One shaft carries everything that turns in a 100 W servo motor. Positions are from the mounting face, positive into the motor.
- Load: 8 mm hub, shaft end at -21 mm, key 3 x 3 x 14 mm centred at -12 mm. 70 N sideways there, 0.9 N m, 3,000 rpm.
- Lip seal on 10 mm diameter, from -1.6 to 2.4 mm; splashes reach it.
- Front bearing: 10 mm bore, 4.2 to 12.2 mm, fixed to the shaft both ways.
- Rotor core: 12 mm H6 bore, pressed on, 21.5 to 49.5 mm. A 2 mm balance ring of 12.05 mm bore lies against each end.
- Rear bearing: 8 mm bore, 63.5 to 70.5 mm. A spring pushes it forward with 60 N.
- Encoder holder: 5 mm bore, glued on, its face at 71.5 mm. Its bore runs 5 mm to a magnet; the shaft may fill 4 mm of it.
- All seats must run true to each other.
- 20,000 a year.

Splashes and a rubbing lip ask for a stainless steel that hardens and grinds well, so I take 420. Soft, it would wear under the lip, so it is hardened to at least 45 HRC before grinding. The shaft is turned from both ends and its keyway milled. All seats are then ground in one holding, between centres, which keeps them true. Plain ends would give the centres nothing to run in, so each end has a centre hole of 60°, 2.65 mm across at its mouth, with a 1.25 mm pilot, 3 mm deep in all. Even the stub's chamfered end keeps a rim of 0.76 mm round it.

The diameters step down both ways from a 14 mm collar, so every piece slides on from its own end. The collar's faces, at 12.2 and 19.5 mm, stop the front bearing and the first balance ring. A groove of 9.6 mm takes a circlip in front of the bearing. The rotor seat is 12.02 mm for the press fit. An 11 mm neck then gives the rear bearing its shoulder at 63.5 mm. The stub is 4.975 mm, which leaves room for glue.

Narrow reliefs at the shoulders let the grinding wheel run out. The worst bending is at the one under the front bearing's rear edge, 9.7 mm across: about 1,335 N mm / 90 mm³ = 15 MPa.

The model, in CadQuery:

```python
"""Shaft."""

import cadquery as cq

LEAD_IN = 0.5
FLANGE_T = 7
FRONT_BORE = 10
FRONT_W = 8
FRONT_BEARING_Z = 4.2
SHAFT_CLIP_T, SHAFT_GROOVE_D, SHAFT_GROOVE_W = 1, 9.6, 1.1  # DIN 471 for a 10 shaft
CLIP_PLAY = 0.05
CLIP_Z = FRONT_BEARING_Z + FRONT_W
SHAFT_GROOVE_Z = FRONT_BEARING_Z - SHAFT_CLIP_T - CLIP_PLAY
HOUSING_L = 56.5
REAR_Z = FLANGE_T + HOUSING_L
SHEETS = 56
SHEET_T = 0.5
STACK_Z, STACK_L = 21.5, SHEETS * SHEET_T
REAR_BORE = 8
REAR_W = 7
SHAFT_D, SHAFT_OUT = 8, 21
KEY_W, KEY_L, KEY_DEPTH, KEY_Z = 3, 14, 1.8, -12  # DIN 6885 A 3 x 3 x 14
KEYWAY_W = KEY_W - 0.03  # P9
JOURNAL_Z, JOURNAL_OVER = -3, 0.005  # k5
PRESS = 0.02  # 0.005 to 0.024 in the yoke: it holds 14 N m at the least, with 210 MPa of hoop stress at the most
SHAFT_CHAMFER, UNDERCUT, UNDERCUT_W = 0.4, 0.15, 0.7
COLLAR_D, YOKE_BORE, NECK_D, STUB_D, STUB_L = 14, 12, 11, 5, 4
STUB_Z = REAR_Z + REAR_W + 1
BALANCE_T = 2
ROTOR_Z, ROTOR_L = STACK_Z - BALANCE_T, STACK_L + 2 * BALANCE_T
STUB_PLAY = 0.025  # for retaining compound
CENTRE_D, CENTRE_PILOT_D, CENTRE_DEPTH = 2.65, 1.25, 3  # 60 degree centre holes, in which the shaft is ground


def shaft_steps():
    """(diameter, from, to): output end, front journal, collar, rotor seat, neck, rear journal, encoder stub."""
    sizes = [SHAFT_D, FRONT_BORE + JOURNAL_OVER, COLLAR_D, YOKE_BORE + PRESS, NECK_D, REAR_BORE + JOURNAL_OVER, STUB_D - STUB_PLAY]
    ends = [-SHAFT_OUT, JOURNAL_Z, CLIP_Z, ROTOR_Z, ROTOR_Z + ROTOR_L + LEAD_IN, REAR_Z, STUB_Z, STUB_Z + STUB_L]
    return list(zip(sizes, ends, ends[1:]))


def shaft_reliefs():
    """(diameter, z) of the grinding relief at the shoulder of each bearing journal and of the rotor seat."""
    return [(d - 2 * UNDERCUT, z) for d, z in ((FRONT_BORE, CLIP_Z - UNDERCUT_W), (YOKE_BORE, ROTOR_Z), (REAR_BORE, REAR_Z))]


def tube(outside, inside, length):
    return cq.Workplane("XY").circle(outside / 2).circle(inside / 2).extrude(length)


profile = [(0, -SHAFT_OUT)]
for d, start, end in shaft_steps():
    profile += [(d / 2, start), (d / 2, end)]
profile.append((0, STUB_Z + STUB_L))
shaft = cq.Workplane("XZ").polyline(profile).close().revolve(360, (0, 0), (0, 1))

shoulders = shaft.faces("|Z").vals()
shaft = shaft.newObject([face.outerWire().Edges()[0] for face in shoulders]).chamfer(SHAFT_CHAMFER)

for d, z in shaft_reliefs():
    shaft = shaft.cut(tube(COLLAR_D, d, UNDERCUT_W).translate((0, 0, z)))
shaft = shaft.cut(tube(COLLAR_D, SHAFT_GROOVE_D, SHAFT_GROOVE_W).translate((0, 0, SHAFT_GROOVE_Z)))

keyway = (
    cq.Workplane("XZ")
    .workplane(offset=KEY_DEPTH - SHAFT_D / 2)
    .center(0, KEY_Z)
    .slot2D(KEY_L, KEYWAY_W, 90)
    .extrude(-KEY_W)
)
shaft = shaft.cut(keyway)

for end in ("<Z", ">Z"):
    shaft = (
        shaft.faces(end)
        .workplane(origin=(0, 0, 0))
        .cskHole(CENTRE_PILOT_D, CENTRE_D, 60, depth=CENTRE_DEPTH)
    )

result = shaft
```
